This gear turns a toy robot's eye, and also keeps the eye from being pulled out of the face.

- Eye stem: ends in a tip 5.6 mm across and 2.2 mm long, with a flat 2.3 mm from the axis and a 2.1 mm pilot hole up its middle for a 2.6 mm thread-forming screw with a 4.9 mm head.
- The stem runs in a sleeve with a bore of about 6 mm. The sleeve ends 0.2 mm before the shoulder at the tip's root.
- Driver: a 20-tooth gear, module 0.5, 20° pressure angle, 12.5 mm away, 2.6 mm wide.
- The eye turns 1.5 times slower than the driver.
- Torque: 24 N mm if a child holds the eye with the spring fully wound.
- Light grease, indoors.
- Two per toy, 200,000 a year.

The ratio and the 12.5 mm centres fix 30 teeth of module 0.5. At 24 N mm the tooth force is 24 / 7.5 = 3.2 N; on a 2.2 mm wide tooth that is about 8 MPa, so the width can simply match the stem's tip. Acetal runs well against another plastic gear with little grease.

A D-shaped socket takes the tip with 0.05 mm of play on the radius. The flat carries the torque, and the screw only holds the gear on. A lead-in round the socket helps it find the tip.

Behind the teeth, an 8.6 mm hub closes the socket with 1.2 mm of material, pierced by a 2.9 mm hole. The screw's head bears there. If the eye is pulled, the gear's face meets the end of the sleeve. Teeth and socket are moulded in the same half of the tool, so they run true to each other.

CAD program (CadQuery, mm):

```python
"""Eye gear."""

import math
import cadquery as cq

RIB = 1.2
DRAFT = 0.6
LEAD = 0.3  # lead-in of holes and pegs
SCREW_HOLE = 2.9
EYE_STEM = 6
EYE_FLAT = 2.3
EYE_TIP = 2.2
MODULE = 0.5
PRESSURE = math.radians(20)
BACKLASH = 0.1
ADDENDUM = 0.9
EYE_T = 30


def polar(radius, angle):
    return radius * math.cos(math.radians(angle)), radius * math.sin(math.radians(angle))


def involute(angle):
    return math.tan(angle) - angle


def half_tooth(teeth, shift, r):
    """Half the angle that a tooth takes up at radius r."""
    pitch = MODULE * teeth / 2
    thick = MODULE * (math.pi / 2 + 2 * shift * math.tan(PRESSURE)) - BACKLASH / 2
    return math.degrees(thick / 2 / pitch + involute(PRESSURE) - involute(math.acos(min(1, pitch * math.cos(PRESSURE) / r))))


def gear(teeth, shift=0.0):
    """The outline of a spur gear, with a tooth on +x."""
    pitch = MODULE * teeth / 2
    root, tip = pitch + MODULE * (shift - 1.2), pitch + MODULE * (shift + ADDENDUM)
    foot = max(root, pitch * math.cos(PRESSURE) - 0.1)
    flank = [(r, half_tooth(teeth, shift, r)) for r in (foot, (foot + tip) / 2, tip)]
    outline = cq.Workplane("XY").moveTo(*polar(foot, -flank[0][1]))
    for k in range(teeth):
        a, b = 360 * k / teeth, 360 * (k + 1) / teeth
        rising, falling = [polar(r, a - h) for r, h in flank], [polar(r, a + h) for r, h in flank[::-1]]
        outline = (
            outline.threePointArc(*rising[1:])
            .lineTo(*falling[0])
            .threePointArc(*falling[1:])
            .lineTo(*polar(root, a + flank[0][1]))
            .lineTo(*polar(root, b - flank[0][1]))
            .lineTo(*polar(foot, b - flank[0][1]))
        )
    return outline.close()


def flatted(d, flat):
    y = math.sqrt((d / 2) ** 2 - flat**2)
    return cq.Workplane("XY").moveTo(flat, y).threePointArc((-d / 2, 0), (flat, -y)).close()


wheel = (
    gear(EYE_T)
    .extrude(EYE_TIP)
    .union(cq.Workplane("XY", origin=(0, 0, EYE_TIP)).circle((EYE_STEM + 2.6) / 2).extrude(RIB, taper=DRAFT))
    .cut(flatted(EYE_STEM - 0.3, EYE_FLAT + 0.05).extrude(EYE_TIP))
    .cut(flatted(EYE_STEM + 0.3, EYE_FLAT + 0.35).extrude(LEAD, taper=45))
    .faces(">Z")
    .workplane(origin=(0, 0, 0))
    .hole(SCREW_HOLE)
)

result = wheel
```
